- Two of these hold a thread-tension spring on the outside of a bobbin basket. One clamps it; the other presses on it and is turned by the operator to set the drag.
- Datum: basket's axis.
- Wall: outer face at r 12.8, tapped M1.2 × 0.2. A bobbin turns inside, so nothing may reach in past r 11.3.
- Spring: 0.3 mm strip with 1.3 mm holes. It lies on the wall at the clamping screw; at the setting screw its outer face is held at r 13.30.
- Setting range: from half a turn out to three quarters of a turn in. The spring pushes back with up to about 4 N as set.
- Outside: a wall turns past at r 14.5, and a plate passes 1.4 mm below the screw's axis.
- Reached from outside with a small blade.
- 40,000 a year, two in each hook.

One screw serves both places, which doubles the run of a single tool. It is cold headed from 23MnB4, slotted, thread rolled, hardened and blackened.

The length under the head is 1.7 mm. Clamping the strip, it ends at r 11.4, just short of the bobbin's space. As the setting screw, three quarters of a turn in, it ends at 11.45. Half a turn out, it still has 1.1 mm of thread in the wall, more than five pitches.

The head is 2.1 mm across, so it overlaps the 1.3 mm hole by 0.4 mm a side and clears the plate below by 0.35 mm. At 0.6 mm high it reaches r 14.0 at the outer setting, which leaves almost 0.5 mm to the turning wall. Its edge is rounded by 0.3 mm, since thread passes near.

The slot is 0.4 mm wide and 0.3 mm deep, half the head's height.

The part in OpenSCAD (millimetres):

```openscad
// Tension screw. The origin is on the screw's own axis, at the underside of the head; z points away from the basket's axis.

$fn = 96;

SLOT_W = 0.4;
TENSION_D = 1.2;
TENSION_L = 1.7;
TENSION_HEAD = 2.1;
TENSION_HEAD_H = 0.6;
TENSION_ROUND = 0.3;  // the plate passes the head's side, 0.35 away

eps = 0.01;

module screw() {
    steps = $fn / 4;
    rotate_extrude()
        polygon(concat(
            [
                [0, -TENSION_L],
                [TENSION_D / 2, -TENSION_L],
                [TENSION_D / 2, 0],
                [TENSION_HEAD / 2, 0]
            ],
            [for (i = [0 : steps]) let (a = 90 * i / steps) [
                TENSION_HEAD / 2 - TENSION_ROUND + TENSION_ROUND * cos(a),
                TENSION_HEAD_H - TENSION_ROUND + TENSION_ROUND * sin(a)
            ]],
            [[0, TENSION_HEAD_H]]
        ));
}

module slot() {
    translate([0, 0, TENSION_HEAD_H])
        cube([TENSION_HEAD + 2 * eps, SLOT_W, TENSION_HEAD_H], center = true);
}

difference() {
    screw();
    slot();
}
```
